The first driver in a servo's gear train sits on the motor shaft. Heights are from the motor's face.
- Shaft 1.2 mm across, ending at 3.8, with a straight knurl 1.3 across from 2.0 to 3.6. The motor's boss ends at 1.4.
- Drives a moulded 51-tooth wheel: module 0.3, 20°, profile shift -0.35, 9 mm away, between heights 2.25 and 3.25.
- Stall torque 3.4 mN m; up to 11,100 rpm, both ways, greased.
- Stands in a 4.8 mm hole with a roof at 4.0.
- It must never slip on the shaft.
- The shop's finest hob is module 0.3.
- 50,000 a year.

At 9 mm centres the 51-tooth wheel leaves 2 × 9 / 0.3 - 51 = 9 teeth. So small a pinion has thin roots, and a profile shift of +0.35 thickens them while matching the wheel's -0.35.

The tooth load is slight, 3.4 / 1.35 = 2.5 N. The grip on the shaft is the harder demand, with only 0.48 mm between the bore and the tooth roots. Brass holds a press fit there, where plastic could creep loose. C360 also turns and hobs cleanly, so the pinion is turned and drilled from rod and then hobbed.

The bore is 1.2 mm, pressed over the 1.3 mm knurl. The wheel needs only 1 mm of face, but the pinion is 1.9 long. That gives it 1.6 mm on the knurl and 0.45 mm of tooth to spare on each side of the wheel.

CAD program (build123d, mm):

```python
"""Motor pinion. Its lower end is z = 0, which sits 1.8 above the motor's face."""

from math import acos, cos, pi, radians, sin, tan
from build123d import *

PRESSURE_ANGLE = 20
FAST_BACKLASH = 0.08
MOTOR_PINION = (0.3, 9, 0.35, 0.95, FAST_BACKLASH)
PINION_L = 1.9
PINION_BORE = 1.2


def level(z):
    return Plane.XY.offset(z)


def polar(r, angle):
    return r * cos(angle), r * sin(angle)


def tip_radius(gear):
    module, teeth, shift, addendum, _ = gear
    return module * (teeth / 2 + shift + addendum)


def toothing(gear, z=0, turn=0):
    """An involute spur outline with full round roots at height z, with a tooth on +x, or so many pitches further on."""
    module, teeth, shift, _, thinning = gear
    alpha, pitch = radians(PRESSURE_ANGLE), 2 * pi / teeth
    base, root, tip = module * teeth / 2 * cos(alpha), module * (teeth / 2 - 1.25 + shift), tip_radius(gear)
    involute = lambda a: tan(a) - a
    half = lambda r: (pi / 2 + 2 * shift * tan(alpha) - thinning) / teeth + involute(alpha) - involute(acos(base / r))
    foot = max(base, root)
    for _ in range(8):  # the flank ends where the root's round is tangent to it
        gap = pitch / 2 - half(foot)
        bottom = foot * (cos(gap) - sin(gap) * tan(pi / 4 - (acos(base / foot) + gap) / 2))
        foot = max(base, foot + root - bottom)
    flank = (foot, (foot + tip) / 2, tip)
    with BuildSketch(level(z)) as outline:
        with BuildLine():
            for k in range(teeth):
                a = (k + turn) * pitch
                ThreePointArc(*[polar(r, a - half(r)) for r in flank])
                ThreePointArc(polar(tip, a - half(tip)), polar(tip, a), polar(tip, a + half(tip)))
                ThreePointArc(*[polar(r, a + half(r)) for r in reversed(flank)])
                ThreePointArc(polar(foot, a + half(foot)), polar(root, a + pitch / 2), polar(foot, a + pitch - half(foot)))
        make_face()
    return outline.sketch


with BuildPart() as pinion:
    extrude(toothing(MOTOR_PINION), PINION_L)
    Hole(PINION_BORE / 2)

result = pinion.part
```
